- Turns a 2 kg camera head endlessly about an upright axis.
- Datum: top face of the pan bearing's inner ring (50 mm bore, about 55 mm outside), on the axis.
- Pinion: brass, 17 teeth, module 0.8, 20°, axis 50 mm away, teeth from 4 to 10 mm up. It gives 0.06 N m.
- Below: a spindle with a 19.96 mm pilot that rises to 4 mm. Above: the camera's yoke, resting at 10 mm.
- Four M4 screws on a 34 mm circle clamp spindle, bearing ring, gear and yoke together.
- Standing under the teeth: a collar 3.5 mm high, and a home sensor 3 mm high, 40 mm from the axis, which needs a mark to read.
- Damp air, light grease.
- 60 a year.

Centre distance and pinion set the teeth: 2 x 50 / 0.8 − 17 = 108, a ratio of 6.35. The tooth force is only 0.06 / 0.0068 = 9 N, so aluminium is ample. Hard anodising gives it a wearing surface against brass.

- A 54 mm hub, 4 mm high, stands on the bearing's inner ring and lifts the toothed disc 0.5 mm clear of the collar. It also clamps the ring.
- The disc is 88 mm across and 6 mm thick, the pinion's full width.
- The 20 mm bore fits the spindle's pilot, so the teeth run true to the bearing.
- Four 4.5 mm holes pass the clamping screws.
- A 3 mm hole, 40 mm from the axis, is the home mark, centred over the sensor. It leaves 0.7 mm under the teeth, a bridge that the 9 N bends with only about 14 MPa. A 4 mm hole there would leave only 0.2 mm; set in to 38 mm, it would only touch the sensor's middle, 2 mm off centre, and the sensor might miss it.

It is turned, drilled and hobbed.

The model, in CadQuery:

```python
"""Pan gear. The datum, the top face of the bearing's inner ring, lies at z = 38."""

import math
import cadquery as cq

CLEAR = {2.5: 2.9, 3: 3.4, 4: 4.5, 5: 5.5, 6: 6.6, 8: 9}


def polar(r, angle):
    return r * math.cos(math.radians(angle)), r * math.sin(math.radians(angle))


def circle_of(d, count, first=0):
    return [polar(d / 2, first + k * 360 / count) for k in range(count)]


def top(z):
    return cq.Workplane("XY", origin=(0, 0, z))


BACKLASH = 0.08
CAMERA_DECK = 38
PAN_GEAR_Z = 42
PAN_GEAR_TOP = 48
FINE_MODULE = 0.8
PAN_TEETH = 108
PAN_SCREWS = circle_of(34, 4, 45)
LEAD = 0.3


def flank(module, count, thinner, root, tip):
    """Three (radius, half angle) points on an involute flank."""
    base = module * count / 2 * math.cos(math.radians(20))
    involute = lambda r: math.tan(math.acos(base / r)) - math.acos(base / r)
    half = (math.pi / 2 - thinner / module) / count + involute(module * count / 2)
    return [(r, math.degrees(half - involute(r))) for r in (root, (root + tip) / 2, tip)]


def teeth(wp, module, count, thinner=BACKLASH):
    """Draw an involute wheel's outline, with a tooth at the angle 0."""
    root, tip = module * (count / 2 - 1.25), module * (count / 2 + 1.1)
    points = flank(module, count, thinner, root, tip)
    for k in range(count):
        middle = k * 360 / count
        rise = [polar(r, middle - a) for r, a in points]
        fall = [polar(r, middle + a) for r, a in points[::-1]]
        wp = wp.lineTo(*rise[0]) if k else wp.moveTo(*rise[0])
        wp = (
            wp.threePointArc(rise[1], rise[2])
            .threePointArc(polar(tip, middle), fall[0])
            .threePointArc(fall[1], fall[2])
        )
    return wp.close()


# toothed rim, hub and bore, with a lead-in on the outer edges
rim = (
    top(PAN_GEAR_Z)
    .circle(FINE_MODULE * (PAN_TEETH + 2) / 2)
    .extrude(PAN_GEAR_TOP - PAN_GEAR_Z)
    .faces("<Z").edges().chamfer(LEAD)
)
hub = top(CAMERA_DECK).circle(54 / 2).extrude(PAN_GEAR_Z - CAMERA_DECK)
bore = top(CAMERA_DECK).circle(20 / 2).extrude(PAN_GEAR_TOP - CAMERA_DECK)
gear = rim.union(hub).cut(bore).faces("<Z or >Z").edges().chamfer(LEAD)

gaps = teeth(
    top(PAN_GEAR_Z).circle(FINE_MODULE * PAN_TEETH), FINE_MODULE, PAN_TEETH
).extrude(PAN_GEAR_TOP - PAN_GEAR_Z)
gear = gear.cut(gaps)

result = (
    gear.faces(">Z").workplane(origin=(0, 0, PAN_GEAR_TOP))
    .pushPoints(PAN_SCREWS).hole(CLEAR[4])
    .faces(">Z").workplane(origin=(0, 0, PAN_GEAR_TOP))
    .pushPoints([(0, -40)]).hole(3)  # the home sensor's mark, centred over it
)
```
